A braided water hose leaves the end of a robot's boom and hangs down over its edge. This part keeps that edge from cutting the hose.

- Boom: 6063 aluminium tube, 32 mm outside, 28 mm inside. The part stays in it for good and is painted with it.
- Hose: 15 mm outside, turns down by up to 85 degrees at the mouth on level glass (it hangs straight down, and the boom's end droops 5 degrees), in any direction as the boom swings, and pulls with 100 N.
- The hose's end fitting, 19.6 mm over its corners, must pass when the hose is changed.
- A drain hole in the tube, 20 to 24 mm behind its end, must stay open.
- Sun, rain and frost; 200 a year.

A sawn tube end would wear through the braid in time, so the hose needs a rounded mouth on all sides: a bell. A pressed-in plastic bush could work loose under the hose's tugging. Aluminium can be welded to the tube and painted with it, so I turn the part from 6061 bar.

The bore is 21 mm, just enough for the fitting's 19.6 mm corners. From there it flares to 29 mm along an 18 mm radius, so the hose leans on a curve instead of an edge. Left plain, the curve would end after 39 degrees in a sharp corner at the 29 mm mouth, and the hose would bend up to 46 degrees more over it, which can cut the braid. So I round that corner to 1.5 mm, which just fits beside the outer chamfer. The 18 mm radius then carries the hose for the first 36 degrees, and the small one for up to 49 degrees more; wear at the lip beyond the 36 degrees is still to be tested. More flare isn't possible inside 32 mm: the lip's face is only 1.5 mm wide, and the rounding and the chamfer leave 0.26 mm of it flat.

The lip stands 6 mm out of the tube and matches its outside, which gives the weld a flush seam. A 27.7 mm spigot reaches 12 mm inside, centres the part, and ends 8 mm short of the drain hole.

The part in CadQuery (millimetres):

```python
"""Ferrule. A bell mouth in the boom's end, which the hose bends over."""

import math
import cadquery as cq

LEAD = 0.5  # lead-in chamfer
BOOM_D = 32
BOOM_T = 2
TUBE_PLUG_D = BOOM_D - 2 * BOOM_T - 0.3  # slides into the tube as it is drawn
FERRULE_L, FERRULE_LIP, FERRULE_BORE, MOUTH_D, MOUTH_R = 12, 6, 21, 29, 18  # the hose's tail passes its bore
LIP_R = 1.5  # rounds the mouth's corner under the hose; just fits beside the outer chamfer

r, flare = FERRULE_BORE / 2, (MOUTH_D - FERRULE_BORE) / 2
throat = FERRULE_LIP - math.sqrt(flare * (2 * MOUTH_R - flare))
half = math.asin((FERRULE_LIP - throat) / MOUTH_R) / 2  # half the angle of the mouth's arc

ferrule = (
    cq.Workplane("XZ")
    .moveTo(r, throat)
    .lineTo(r, -FERRULE_L)
    .lineTo(TUBE_PLUG_D / 2, -FERRULE_L)
    .lineTo(TUBE_PLUG_D / 2, 0)
    .lineTo(BOOM_D / 2, 0)
    .lineTo(BOOM_D / 2, FERRULE_LIP)
    .lineTo(MOUTH_D / 2, FERRULE_LIP)
    .threePointArc(
        (r + MOUTH_R * (1 - math.cos(half)), throat + MOUTH_R * math.sin(half)),
        (r, throat),
    )
    .close()
    .revolve(360, (0, 0, 0), (0, 1, 0))
)
ferrule = ferrule.faces(">Z").edges(cq.selectors.RadiusNthSelector(0)).fillet(LIP_R)
ferrule = ferrule.faces(">Z").edges(cq.selectors.RadiusNthSelector(-1)).chamfer(LEAD)
ferrule = ferrule.faces("<Z").edges().chamfer(LEAD)

result = ferrule
```
